Short wall for a lift's tray, 40,000 a year at two per kit. It closes the tray between two side walls. A child presses it in by hand, and it has to stay upright with no glue.

The side walls are 2.5 thick, with inner faces 60.5 apart. Each has a notch in line with your wall, from 1.25 to 8.25 above the deck and open toward the tray's end. So the notches can stop your wall from lifting or moving inward, but not from falling outward. The deck underneath is 2.5 wood, free for fastening across the middle 50 mm, and nothing may show below it.

Small things are carried in the tray, so we want a rim of 8 or more at every point. Keep it under 30.

The notches are open outward, so the deck has to hold this wall and the side walls only locate it. That settles the outline, which is laser-cut from 2.5 plywood.

Two tabs, 10 long and 28 apart, press into the deck. They span 38 of the free 50, and a pair keeps the wall from twisting as a single tab could. They are 2.5 deep, so they end flush below.

The body is 60.5 wide and fills the space between the side walls. An ear on each side, 6.7 high and 2.5 long, reaches through the notch to the side wall's outer face. It starts 1.4 above the deck, which gives 0.15 of play above and below, so the ears never fight the tabs. Tabs and ears have 0.4 lead-ins.

Height is 19. The R10 upper corners leave 9 at the sides, still above the 8 asked for.

CAD program (FreeCAD, mm):

```python
"""End wall."""

import FreeCAD as App
import Part
from FreeCAD import Vector

PLY = 2.5
TAB_LEAD = 0.4  # lead-in on the corners of tabs
RAIL_X = 31.5
WALL_H = 19
WALL_R = 10
EAR_Z = 1.4
EAR_H = 6.7
END_TAB, END_TAB_PITCH = 10, 28


def tab(length):
    """A tab one sheet deep that hangs below the x axis, with a lead-in on both corners."""
    x, z = length / 2, -PLY / 2
    outline = Part.makePolygon([
        Vector(-x, 0, z),
        Vector(-x, -PLY + TAB_LEAD, z),
        Vector(-x + TAB_LEAD, -PLY, z),
        Vector(x - TAB_LEAD, -PLY, z),
        Vector(x, -PLY + TAB_LEAD, z),
        Vector(x, 0, z),
        Vector(-x, 0, z),
    ])
    return Part.Face(outline).extrude(Vector(0, 0, PLY))


def panel(length, height, radius):
    """A panel that stands on the x axis, with its upper corners rounded."""
    sheet = Part.makeBox(length, height, PLY, Vector(-length / 2, 0, -PLY / 2))
    corners = [
        e for e in sheet.Edges
        if e.CenterOfMass.y > height - 0.01 and abs(e.CenterOfMass.x) > length / 2 - 0.01
    ]
    return sheet.makeFillet(radius, corners)


width = 2 * RAIL_X - PLY
tabs = []
for side in (-1, 1):
    tabs.append(tab(END_TAB).translated(Vector(side * END_TAB_PITCH / 2, 0, 0)))
    ear = tab(EAR_H).rotated(Vector(0, 0, 0), Vector(0, 0, 1), side * 90)
    tabs.append(ear.translated(Vector(side * width / 2, EAR_Z + EAR_H / 2, 0)))
wall = panel(width, WALL_H, WALL_R).multiFuse(tabs).removeSplitter()

result = wall
Part.show(result)
```
